Each slot of a servo motor's stator needs insulation between its copper wires and the steel. There are 24 slots to a motor and 5,000 motors a year, so 120,000 pieces.

Measured from the motor's axis, the slot's floor is an arc of 3.84 mm radius centred at 48.6 mm. The flanks run inward from it and stand 4.96 mm apart at 38 mm. The lips of the slot's mouth begin at 37.8 mm. The steel stack is 100 mm long, with sharp punched edges at both ends.

Sixty wires of 0.9 mm are pulled in lengthwise by machine. A U-shaped wedge then closes the mouth from inside and laps the insulation's open edges by 3 mm. Everything is impregnated afterwards. The finished winding is tested at 1,800 V, and sensors switch the motor off at 130 °C.

The wires need the room, so the liner must be thin, yet tough enough for them to be dragged along it. It is 0.25 mm PET, die-cut flat and folded hot over a form, which suits 120,000 pieces a year. PET has little reserve above 130 °C and relies on the sensors.

The section is a U that lies against both flanks and the round floor, with no corner to crack or to hold the wires off the steel. Its legs end 38 mm from the axis, 0.2 mm short of the lips, so the mouth stays open for the wires and the wedge can lap the legs.

It is 106 mm long and stands 3 mm out of each end of the stack. That keeps the wires off the punched edges and lengthens the path for a spark round the end, but only while the liner stays in place. With plain ends, friction alone holds it against the pull of the wires, and a slide of 3 mm leaves one end flush with the steel. So it has a cuff at each end: 2.5 mm of the flat blank folded back on the outside, which catches on the stack's end face after a slide of 0.5 mm and keeps 2.5 mm of liner outside the steel. The U gives enough to let a cuff through the slot as the liner is pushed in, and springs open beyond it. The blank is 111 mm long and the folded liner 106 mm.

CAD program (FreeCAD, mm):

```python
"""Slot liner."""

import math
import FreeCAD as App
import Part
from FreeCAD import Vector

STACK_L = 100
SLOTS = 24
TOOTH_W = 5
SLOT_ANGLE = 360 / SLOTS
SLOT_CENTRE = 48.6
SLOT_R = SLOT_CENTRE * math.sin(math.radians(SLOT_ANGLE / 2)) - TOOTH_W / 2  # the round floor runs into both teeth
SLOT_FLOOR = SLOT_CENTRE + SLOT_R
LINER_T, LINER_TOP, LINER_OUT = 0.25, 38, 3  # liners and wedges stand so far out of both ends of the stack
LINER_L = STACK_L + 2 * LINER_OUT
CUFF_L = 2.5  # folded back at each end, and 0.5 short of the stack's end face


def polar(r, angle):
    return r * math.cos(math.radians(angle)), r * math.sin(math.radians(angle))


def lean(height, angle):
    return height * math.tan(math.radians(angle))


def slot_half(x, inset=0):
    """Half the slot's width at x, between teeth with parallel flanks."""
    return lean(x, SLOT_ANGLE / 2) - (TOOTH_W / 2 + inset) / math.cos(math.radians(SLOT_ANGLE / 2))


def lined_slot(top, inset, z=0):
    x, y = polar(SLOT_R - inset, 90 + SLOT_ANGLE / 2)
    half = slot_half(top, inset)
    start = Vector(SLOT_CENTRE + x, y, z)
    end = Vector(SLOT_CENTRE + x, -y, z)
    flanks = Part.makePolygon([start, Vector(top, half, z), Vector(top, -half, z), end])
    floor = Part.Arc(end, Vector(SLOT_FLOOR - inset, 0, z), start).toShape()
    return Part.Face(Part.Wire([*flanks.Edges, floor]))


liner = lined_slot(LINER_TOP, 0).extrude(Vector(0, 0, LINER_L))
cuffs = []
for z in (0, LINER_L - CUFF_L):  # cuffs on the outside; the two layers are drawn as one
    cuffs.append(lined_slot(LINER_TOP, -LINER_T, z).extrude(Vector(0, 0, CUFF_L)))
liner = liner.multiFuse(cuffs).removeSplitter()
liner = liner.cut(lined_slot(LINER_TOP - 1, LINER_T).extrude(Vector(0, 0, LINER_L)))

result = liner.removeSplitter()
Part.show(result)
```
